Two links of a robot arm turn side by side on one M6 bolt, and this spacer passes the bolt's clamping force from the inner ring of one link's bearing to that of the other, 3.2 mm away. The inner rings are 8.2 mm outside and the flanges of the turning outer rings 15 mm; on one side the flange lies in a pocket 15.4 mm wide that rises 1.3 mm above it. The bolt is tightened to 3 N m, about 2,500 N, and is pushed through last, when nobody can reach the spacer to line it up; 100 a year are needed.

Plastic would creep under 2,500 N and let the joint go slack, so this is brass, turned from bar. The body is 8.2 mm outside, like the inner rings, so it can't rub on the parts that turn. The bore is 6.2 mm. At the chamfered end about 16 mm² is left to bear, or 160 MPa, which drawn brass bar carries.

Left loose, it would drop out of line before the bolt arrives. A 14.4 mm collar sits in the pocket and keeps it within 0.5 mm of the axis, near enough for the bolt's tapered tip to find the bore. The collar starts 0.4 mm up, clear of the flange below, and ends 1.5 mm short of the one opposite. Once the bolt has centred the spacer, the collar runs free in the pocket.

The part in CadQuery (millimetres):

```python
"""Hub spacer."""

import cadquery as cq

FLANGE_D, FLANGE_T = 15, 1.1                # F686 bearing
SPACER_D, SPACER_BORE = 8.2, 6.2
COLLAR_AT, COLLAR_T, COLLAR_PLAY = 0.4, 1.3, 1      # keeps a sleeve within the bolt's lead-in, and then runs clear
HUB_POCKET, POCKET_D = 2.4, FLANGE_D + 0.4  # sinks the upper arm's inner bearing, and centres the hub spacer
UPPER_FAR = -5
LEVER_IN = -8

HUB_SEAT = UPPER_FAR + HUB_POCKET
SPACER_EDGE = 0.15

length = HUB_SEAT - LEVER_IN - 2 * FLANGE_T
lead = 0.15

collar = (
    cq.Workplane("XY", origin=(0, 0, COLLAR_AT))
    .circle((POCKET_D - COLLAR_PLAY) / 2)
    .extrude(COLLAR_T)
)

result = (
    cq.Workplane("XY")
    .circle(SPACER_D / 2)
    .extrude(length)
    .faces(">Z")
    .edges()
    .chamfer(lead)
    .union(collar)
    .faces(">Z")
    .workplane()
    .hole(SPACER_BORE)
    .faces(">Z")
    .edges(cq.selectors.RadiusNthSelector(0))
    .chamfer(SPACER_EDGE)
)
```
